- Needed: 600 a year, two for each machine.
- Job: one end wall of a steel cabinet 1,300 mm long, which carries a machine table.
- Datum: x forwards from the back wall's outer face, z up from the top of the feet.
- Below: two feet, one up to x 71, the other from x 596 to 731.
- Above, at z 703.2: three table beams with flat undersides, up to x 51, from 161 to 215 and from 631 to 685.
- Inside: back wall, floor and roof butt against its face.
- Front: one strip of 2.28 mm sheet closes the gap of 155 mm between this panel and an inner wall of the same front outline. The strip is rolled, and should need only one setting of the rolls.
- Load: an estimated 2,400 N down, with both boring heads, a door and a leaning person at this end.
- Nothing passes through this wall. Chipboard dust outside.

The wall has to carry the table down to two feet and close the cabinet's end. It is one flat piece of 2.28 mm S235 sheet, laser cut, welded in and coated with the cabinet.

It is 703.2 mm high and 673 mm deep at top and bottom, so it reaches under all three beams and over both feet. The beams bear on 147 mm of its top edge: 2,400 / (147 x 2.28) = 7 N/mm².

Buckling matters more. As a free strip the sheet would give way at π² x 210,000 x 665 / 703² = 2,800 N, hardly above the load. Welding the back wall and the front strip along its upright edges holds these straight.

The front edge bows forwards by 98 mm at mid-height. It is a single arc of 680 mm radius, so the strip that follows it can be rolled at one setting. The panel has no holes, because no line enters here.

The part in FreeCAD (millimetres):

```python
"""End panel. Here x = 0 lies 341 in front of the back wall's outer face, the brief's datum; z = 0 is the top of the feet."""

import FreeCAD as App
import Part
from FreeCAD import Vector

SHEET = 2.28
TAB_T = 4.76
TABLE_Z = 800
TOP_T = 12
FRAME_H = 80
FRAME_TOP = TABLE_Z - TOP_T
FRAME_Z = FRAME_TOP - FRAME_H
BACK_X = -341
BOW_ROOT_X = 332
BOW_RISE = 98
FOOT_T = TAB_T
CABINET_H = FRAME_Z - FOOT_T

y = -SHEET / 2
top_root = Vector(BOW_ROOT_X, y, CABINET_H)
top_back = Vector(BACK_X, y, CABINET_H)
bottom_back = Vector(BACK_X, y, 0)
bottom_root = Vector(BOW_ROOT_X, y, 0)
bow_mid = Vector(BOW_ROOT_X + BOW_RISE, y, CABINET_H / 2)

profile = Part.Wire([
    Part.LineSegment(top_root, top_back).toShape(),
    Part.LineSegment(top_back, bottom_back).toShape(),
    Part.LineSegment(bottom_back, bottom_root).toShape(),
    Part.Arc(bottom_root, bow_mid, top_root).toShape(),
])
panel = Part.Face(profile).extrude(Vector(0, SHEET, 0))

result = panel
Part.show(result)
```
